The battery of a small quadcopter, 230 g and pulling up to 35 N, is strapped to a deck that also holds the head of the camera cage. From the frame's centre, y rearward, the deck rests on M3 uprights at (±21.6, ±21.6) and (±9, 59.4). Two cage plates, 2.5 mm thick with inner faces 19.3 mm apart, pass a 6.4 mm tab through it at y = -38.1, and pass through again forward of -47.6; they are clamped inward. M3 screw tips on a 30.5 mm square end only 0.4 mm below it. An action camera needs two M3 holes at (±15, -44.4), and the battery lead must come up ahead of the pack. Propellers of 129.5 mm turn at deck height about (±78.1, ±78.1), which limits the outline. Make 300 a year.

Propellers at deck height shape this outline. The front corners are rounded to 6.5 mm and clear the blades by 2.3 mm; the tail draws in to two ears of 4.2 mm radius, which clear them by 2.7 mm. Countersunk screws with 5 mm heads leave a 0.9 mm land on those small ears.

I rout it from 2.5 mm T700 carbon-epoxy sheet, good for at least 600 MPa in bending, with its outer plies along the body. Four slots take the straps. They leave 24.6 mm of width at the waist, where 35 N over 43.1 mm between uprights gives about 15 MPa.

The lead gets a round-ended opening, 20.7 x 10.6 mm. It and the strap slots have their edges broken by 0.2 mm. Recesses 0.5 mm deep underneath raise the room over the screw tips to 0.9 mm. The cage slots are 2.8 mm wide with all the play outside, so the cage clamps on a 19.3 mm tongue, and their corners are relieved.

The model, in CadQuery:

```python
"""Top plate."""

from math import cos, radians, sin, tan
import cadquery as cq

PLATE_T = 2.5
CAGE_T = 2.5
PLATE_CHAMFER = 0.7
EDGE_BREAK = 0.2  # where the battery's lead and straps pass
PLAY = 0.2  # between routed edges, at the tab ends
SHEET_PLAY = 0.3  # outside a tab, whose sheet varies by 0.1
M3_CLEAR = 3.2
FLUSH_HEAD_D = 5  # small 90 degree head, at the tail ears
SUNK = 0.1  # countersunk heads lie this far under the face
TIP_ROOM_D, TIP_ROOM_DEPTH = 4, 0.5  # under the top plate, over each stack screw
ARM_ANGLES = (45, 135, 225, 315)
STACK = 30.5  # 30.5 x 30.5 M3 flight stack
POST_R = 30.5  # standoffs over the arms, from the centre
TAIL_POST = (9, 59.4)
MOUNT_HOLE = (15, -44.4)  # action camera mount
TAIL_EAR_R = 4.2  # leaves a land of 0.9 round the flush head
TAIL_EDGE_Y, TAIL_BAY_SLOPE, TAIL_BAY_R = 58.5, 55, 3  # the shallow bay between the tail ears
BROW = (18.3, -52, 6.5)
FRONT_EAR = [(19.8, -32, 10), (27.5, -21.4, 2), (18, -11.8, 6)]
REAR_EAR = [(18, 11.8, 6), (27.5, 21, 2), (17.6, 30, 6)]
TAIL_KNEE = (15.2, 50.5, 6)  # from here the sides run in to the ears
TAIL_NECK_Y, TAIL_NECK_R, TAIL_FLARE = 55.5, 4, 5
LEAD_HOLE_Y, LEAD_HOLE_L, LEAD_HOLE_W = -32, 20.7, 10.6
SLOT_X = 4.7
FRONT_SLOT = [(SLOT_X, -5, 4), (10.4, -11, 1.5), (10.4, 11.8, 3), (SLOT_X, 17.6, 1.5)]
REAR_SLOT = [(SLOT_X, 26, 1.5), (9.5, 29.8, 3), (7.8, 49.5, 1.4), (SLOT_X, 49.5, 1.4)]
CAGE_STANDOFF_L = 19
CAGE_PINCH = 0.3
CAGE_GAP = CAGE_STANDOFF_L + CAGE_PINCH  # the tongues' width: takes a 19 mm micro camera
CAGE_SLOT_W = CAGE_T + SHEET_PLAY
CAGE_SLOT_X = (CAGE_GAP + CAGE_SLOT_W) / 2
TAB_L = 6.4
TOP_TAB_Y, TOP_NOTCH_Y = -38.1, -47.6
RELIEF_R = 0.75


def on_arm(along, across, angle):
    """A point given along and across the arm at that angle."""
    a = radians(angle)
    return along * cos(a) - across * sin(a), along * sin(a) + across * cos(a)


def both_sides(*points):
    return [(side * x, y) for x, y in points for side in (1, -1)]


def square(pitch, y=0):
    return both_sides((pitch / 2, y - pitch / 2), (pitch / 2, y + pitch / 2))


POSTS = [on_arm(POST_R, 0, a) for a in ARM_ANGLES]
TAIL_POSTS = both_sides(TAIL_POST)
FLUSH_SINK_D = FLUSH_HEAD_D + 2 * SUNK


def rounded(corners):
    """A polygon through corners x, y, radius."""
    arcs = []
    for before, (x, y, r), after in zip(corners[-1:] + corners[:-1], corners, corners[1:] + corners[:1]):
        corner = cq.Vector(x, y)
        back = (cq.Vector(*before[:2]) - corner).normalized()
        ahead = (cq.Vector(*after[:2]) - corner).normalized()
        half_angle = back.getAngle(ahead) / 2
        reach = r / tan(half_angle)
        middle = corner + (back + ahead).normalized() * (r / sin(half_angle) - r)
        arcs.append((corner + back * reach, middle, corner + ahead * reach))
    last = arcs[-1][2]
    outline = cq.Workplane().moveTo(last.x, last.y)
    for start, middle, end in arcs:
        outline = outline.lineTo(start.x, start.y).threePointArc(middle, end)
    return outline.close()


def mirrored(half):
    """The corners of a whole outline, from those on its +x side, front to rear."""
    return half + [(-x, y, r) for x, y, r in reversed(half)]


def ear_corner(start, end):
    """The corner whose fillet runs round a tail standoff, between two edges that face those angles."""
    reach = TAIL_EAR_R / cos(radians(end - start) / 2)
    x, y = on_arm(reach, 0, (start + end) / 2)
    return TAIL_POST[0] + x, TAIL_POST[1] + y, TAIL_EAR_R


def tail_bay(corner):
    """Where the slope from an ear's corner meets the shallow bay between the two ears."""
    return corner[0] - (corner[1] - TAIL_EDGE_Y) / tan(radians(TAIL_BAY_SLOPE)), TAIL_EDGE_Y, TAIL_BAY_R


def top_outline():
    apex = ear_corner(-TAIL_FLARE, 90 + TAIL_BAY_SLOPE)
    neck = (apex[0] - (apex[1] - TAIL_NECK_Y) * tan(radians(TAIL_FLARE)), TAIL_NECK_Y, TAIL_NECK_R)
    return rounded(mirrored([BROW, *FRONT_EAR, *REAR_EAR, TAIL_KNEE, neck, apex, tail_bay(apex)]))


def strap_slots():
    front = rounded(FRONT_SLOT).extrude(PLATE_T)
    rear = rounded(REAR_SLOT).extrude(PLATE_T)
    return front.union(rear).mirror("YZ", union=True)


def lead_hole():
    return cq.Workplane().center(0, LEAD_HOLE_Y).slot2D(LEAD_HOLE_L, LEAD_HOLE_W, 90).extrude(PLATE_T)


def cage_slots(tab_y, notch_y, edge_y):
    """For each cage plate a slot and a notch open to the front edge, with relieved corners."""
    width, length = CAGE_SLOT_W, TAB_L + PLAY
    notch_end = notch_y + PLAY / 2
    notch_l = notch_end - edge_y + CAGE_T
    reliefs = (tab_y - length / 2 + RELIEF_R, tab_y + length / 2 - RELIEF_R, notch_end - RELIEF_R)
    return (
        cq.Workplane()
        .pushPoints(both_sides((CAGE_SLOT_X, tab_y)))
        .rect(width, length)
        .extrude(PLATE_T)
        .pushPoints(both_sides((CAGE_SLOT_X, notch_end - notch_l / 2)))
        .rect(width, notch_l)
        .extrude(PLATE_T)
        .pushPoints(both_sides(*[(CAGE_SLOT_X, y) for y in reliefs]))
        .slot2D(width + 2 * RELIEF_R, 2 * RELIEF_R)
        .extrude(PLATE_T)
    )


plate = top_outline().extrude(PLATE_T).faces("|Z").edges().chamfer(PLATE_CHAMFER)
plate = plate.cut(strap_slots()).cut(lead_hole())
opening_edges = [e for face in plate.faces("|Z").vals() for wire in face.innerWires() for e in wire.Edges()]
plate = plate.newObject(opening_edges).chamfer(EDGE_BREAK)
plate = plate.cut(cage_slots(TOP_TAB_Y, TOP_NOTCH_Y, BROW[1]))
plate = (
    plate.faces(">Z")
    .workplane(origin=(0, 0, PLATE_T))
    .pushPoints(POSTS + both_sides(MOUNT_HOLE))
    .hole(M3_CLEAR)
    .pushPoints(TAIL_POSTS)
    .cskHole(M3_CLEAR, FLUSH_SINK_D, 90)
)
tip_rooms = cq.Workplane().pushPoints(square(STACK)).circle(TIP_ROOM_D / 2).extrude(TIP_ROOM_DEPTH)

result = plate.cut(tip_rooms)
```
